- Purpose: give a pan-tilt camera a firm, flat base on a sheet-metal tower.
- Datum: the camera's pan axis and the top of the tower roof. Angles run from the robot's left, counter-clockwise from above.
- Roof: 2 mm aluminium 5052 with a 168 mm hole on the axis. Its flat part ends 107 mm to the left and 96 mm behind.
- Hatch: a removable 2 mm sheet that lies on the roof at the camera's front right, cut out to 227 mm across round the pan axis.
- Camera foot: 224 mm across and 10.5 thick. A boss under it, 167.5 across and 5 deep, centres it. Housings below the boss reach 80 mm from the axis.
- Four M8 × 20 screws with 1.6 mm washers come from above, 101 mm from the axis, at 23 degrees and every 90 from there.
- The camera weighs about 29 kg and is shaken on rubble.
- Outdoors, hosed down.
- 120 a year.

A 2 mm roof can neither hold M8 threads nor stay flat under 29 kg, so I weld a thick ring onto it. It is 6061, which welds to the 5052 roof, laser-cut from 10 mm plate, with the four M8 holes tapped afterwards.

The thickness comes from the screws. Below foot and washer, 7.9 mm of each screw is left, and 10 mm takes all of it without letting it touch the roof. The outside matches the foot at 224 mm. The bore is 168 mm, which lets the housings through and centres the boss with 0.25 mm a side. That leaves a ring 28 mm wide, with 7 mm of metal outside each thread.

The ring overhangs the flat roof by 5 mm on the left and 16 behind. At 10 mm thick it carries itself there.

The weld runs round the bore, from below, where the housings leave 4 mm for it. Outside, the hatch leaves only 1.5 mm, and a seam there would hold it off the roof.

The part in build123d (millimetres):

```python
"""Camera seat. The origin is on the pan axis in the ring's top face, 10 mm above the tower roof; x points to the robot's left, y backward."""

from math import cos, radians, sin
from build123d import *

SEAT_D = 224
SEAT_T = 10
FOOT_BOLTS = (101, 4)
FOOT_TURN = 23
SEAT_BORE = 168
DOWN = (Align.CENTER, Align.CENTER, Align.MAX)
CUT = Mode.SUBTRACT


def circle_of(radius, count, turn=0):
    return [(radius * cos(radians(turn + 360 * k / count)), radius * sin(radians(turn + 360 * k / count))) for k in range(count)]


def holes(plane, spots, d, depth, mode=CUT):
    """Flat-bottomed holes that go in against the plane's normal; with Mode.ADD, bosses."""
    with Locations(*[Location(plane) * Pos(*spot) for spot in spots]):
        Cylinder(d / 2, depth, align=DOWN, mode=mode)


FOOT_SPOTS = circle_of(*FOOT_BOLTS, FOOT_TURN)

with BuildPart() as part:
    Cylinder(SEAT_D / 2, SEAT_T, align=DOWN)
    holes(Plane.XY, [(0, 0)], SEAT_BORE, SEAT_T)
    holes(Plane.XY, FOOT_SPOTS, 8, SEAT_T)

result = part.part
```
